A small rubber bumper, 10 mm across and 3 high, needs a carrier on the front of a coating tester's rear beam. The beam's face is flat and upright, with M3 threads 136 mm apart on a level line. From the middle between them, the bumper's centre is 92 mm to the right, and it is glued on. The carrier sees only knocks from a hand, say 20 N, and is wiped with solvent. Sixty are needed a year.

The carrier only has to join two threads and a bumper on one line, so it is a flat strip. Stainless steel needs no coating against solvent. A laser cuts the outline and both 3.4 mm holes, and nothing is bent.

It is 174 mm long, 9 mm high and 3 mm thick. Its right end is 97 mm from the middle, level with the bumper's edge, so the bumper is backed over its whole length; it overhangs by 0.5 mm above and below. The end overhangs the right screw by 29 mm. A 20 N knock on the bumper pushes the strip against the beam; pulled outward at the bumper, 24 mm from the screw, the same force gives 480 N mm. Across the screw hole the section is (9 − 3.4) × 3²/6 = 8.4 mm³, so the stress is 57 MPa, which 304 stands.

The left end lies flat on the beam, 77 mm from the middle and 9 mm beyond its screw. Neither the threads nor the bumper need more, and a tip of another 20 mm, bent forward by 15°, would do harm: its square end would stand 8 mm out from the beam, with a gap of 5 mm behind it, and catch a hand or the wiping cloth.

The part in CadQuery (millimetres):

```python
"""Beam strip."""

import cadquery as cq

CLEAR = {2: 2.4, 3: 3.4, 4: 4.5, 5: 5.5, 6: 6.6, 8: 9.0}


def pair(half, centre=0):
    return [centre - half, centre + half]


STRIP_X = (-77, 97)  # its ends, from the middle between the holes; both lie flat on the beam
STRIP = (9, 3)  # height, thickness
STRIP_HOLES = pair(68)


def make_beam_strip():
    (x0, x1), (height, thickness) = STRIP_X, STRIP
    return (
        cq.Workplane("XZ")
        .center((x0 + x1) / 2, 0)
        .rect(x1 - x0, height)
        .extrude(thickness)
        .cut(
            cq.Workplane("XZ")
            .pushPoints([(x, 0) for x in STRIP_HOLES])
            .circle(CLEAR[3] / 2)
            .extrude(thickness)
        )
    )


result = make_beam_strip()
```
